Needed: 200,000 pins a year, each the hinge between the legs and the body of a small wind-up toy. Sizes are from the toy's middle plane.

1. The body's bearing is a plain plastic bore of 1.6 mm, from 8.3 mm left to 8.3 mm right, with a 0.3 mm lead-in at its left end.
2. The legs have an eye on each side, from 8.5 to 11.4 mm out. The left bore is 1.68 mm and the right one 1.54 mm.
3. The pin goes in from the left, after legs and body are in place. It must then turn with the legs and stay in for good.
4. It rocks about 8 degrees each way, up to 17 times a second.
5. When a child pushes the feet sideways, each eye loads it with up to 39 N across its axis.

A stepped pin that goes in from one side suits cold heading, which makes the steps and the head from wire without chips. I use C10C steel.

The journal is 1.5 mm and passes the left eye freely. Under the head the pin steps up to 1.7 mm. A straight knurl, which the model leaves out, raises this step to 1.8 mm over the crests; it is pressed into the 1.68 mm eye, so the pin turns with the legs. The step begins 8.8 mm from the middle, clear of the bearing. A head of 2.8 x 0.6 mm stops the pin against the left eye, and the far end is chamfered and finishes flush with the right one.

The worst bending is at the left end of the bearing, behind its lead-in and 1.95 mm from the eye's middle: 39 x 1.95 / 0.33 = 230 MPa, which drawn and headed wire of this steel bears.

The model, in CadQuery:

```python
"""Leg axle, along z from the toy's middle plane, with its left end up. A knurl under its head, which isn't drawn, holds it fast in the legs' left eye; it runs in the body's bearing."""

import cadquery as cq

LEAD_IN = 0.3  # length of the chamfer at each end; it takes 2/3 as much off the radius
LEG_X = 9.9
AXLE_D = 1.5
AXLE_SEAT_D = 1.7
AXLE_HEAD_D = 2.8
AXLE_HEAD_T = 0.6
LEG_T = 3
AXLE_L = 2 * LEG_X + LEG_T
AXLE = (-AXLE_L / 2, (AXLE_D, AXLE_L / 2 - LEG_T + 0.4), (AXLE_SEAT_D, AXLE_L / 2), (AXLE_HEAD_D, AXLE_L / 2 + AXLE_HEAD_T))


def shaft_profile(start, *steps):
    """(r, z) from one end of the axis round to the other, with both ends chamfered."""
    corners = []
    begin = start
    for d, end in steps:
        corners += [(d / 2, begin), (d / 2, end)]
        begin = end
    (r0, z0), *middle, (r1, z1) = corners
    return [(0, z0), (r0 - LEAD_IN * 2 / 3, z0), (r0, z0 + LEAD_IN), *middle, (r1, z1 - LEAD_IN), (r1 - LEAD_IN * 2 / 3, z1), (0, z1)]


result = (
    cq.Workplane("XZ")
    .polyline(shaft_profile(*AXLE))
    .close()
    .revolve(360, (0, 0, 0), (0, 1, 0))
)
```
